Please design the holder for the controller in a measuring machine's cabinet; 60 a year. Origin: the machine's middle at floor level, x to the right, y to the rear.

The controller is 22 kg, 456 wide (y = ±228), and runs from x = 176 to 626. Its underside is at z = 166, on two skids 4 high at y = ±198. It slides in from the right through a panel opening that spans y = ±233 and starts at z = 157. It has M5 threads in its sides at x = 250 and 340, z = 265.

The holder stands on a steel plate whose top is at z = 159 and which reaches from x = 225 to 375. M6 threads are there at x = 300 ± 55, y = ±120. The holder needs its own earth stud, M4. The machine is rolled now and then, so the controller must not shift.

A single U of 3 mm DC01 sheet does the job: a floor under the skids and two upright walls, 280 mm deep. Laser cutting and two bends suit 60 a year, and no weld is needed.

The front wall touches the case and takes its two M5 screws. The rear wall stands 1 mm off, so the case slides in despite bending tolerance. The outside measures 463 mm where it stands in the 466 mm opening.

The floor's top is at z = 162, which leaves 4 mm under the case. Low button heads of M6 screws, 3.3 mm high, fit there.

The controller's weight acts near x = 401, 26 mm beyond the supporting plate. That is 216 N × 26 mm = 5.6 N m, which the inner screws, 130 mm back from the plate's edge, hold with about 43 N. All screw holes are 6.6 mm, wide for the M5. A 4 mm hole in the rear wall takes the earth stud.

CAD program (CadQuery, mm):

```python
"""Cradle."""

import cadquery as cq

CLEAR = {6: 6.6}
LOWER_RAIL_H = 40
LOWER_RAIL_Z = 124
DECK_Z = LOWER_RAIL_Z + LOWER_RAIL_H / 2
CASTOR_PLATE_X, CASTOR_PLATE_T = 300, 15
CASE_HALF = 228
CRADLE_X, CRADLE_T, CRADLE_PLAY = (220, 500), 3, 1  # the case is screwed to its front wall
CRADLE_Z, CRADLE_TOP = DECK_Z + CASTOR_PLATE_T, 290
CRADLE_HOLES = [(x, y) for x in (-55, 55) for y in (-120, 120)]
CASE_SCREW_X, CASE_SCREW_Z = (250, 340), 265
EARTH_Z, EARTH_LEAD = 214, 30  # height of the earth wires, and how far each runs straight from its stud
EARTH_X = 240

length = CRADLE_X[1] - CRADLE_X[0]
width = 2 * CASE_HALF + CRADLE_PLAY  # between the walls
height = CRADLE_TOP - CRADLE_Z
rear = CASE_HALF + CRADLE_PLAY + CRADLE_T

# The bent sheet, with an inside radius equal to its thickness
inside = (
    cq.Workplane("XY", origin=(CRADLE_X[0], -CASE_HALF, CRADLE_Z + CRADLE_T))
    .box(length, width, height - CRADLE_T, centered=False)
    .edges("|X and <Z")
    .fillet(CRADLE_T)
)
cradle = (
    cq.Workplane("XY", origin=(CRADLE_X[0], -CASE_HALF - CRADLE_T, CRADLE_Z))
    .box(length, width + 2 * CRADLE_T, height, centered=False)
    .edges("|X and <Z")
    .fillet(2 * CRADLE_T)
    .cut(inside)
)

# Screws to the castor plate
plate_holes = (
    cq.Workplane("XY", origin=(CASTOR_PLATE_X, 0, CRADLE_Z))
    .pushPoints(CRADLE_HOLES)
    .circle(CLEAR[6] / 2)
    .extrude(CRADLE_T)
)

# Case screws in the front wall
case_holes = (
    cq.Workplane("XZ", origin=(0, -CASE_HALF, 0))
    .pushPoints([(x, CASE_SCREW_Z) for x in CASE_SCREW_X])
    .circle(CLEAR[6] / 2)
    .extrude(CRADLE_T)
)

# Earth stud that is pressed into the rear wall
stud_hole = (
    cq.Workplane("XZ", origin=(EARTH_X, rear, EARTH_Z + EARTH_LEAD))
    .circle(4 / 2)
    .extrude(CRADLE_T)
)

result = cradle.cut(plate_holes).cut(case_holes).cut(stud_hole)
```
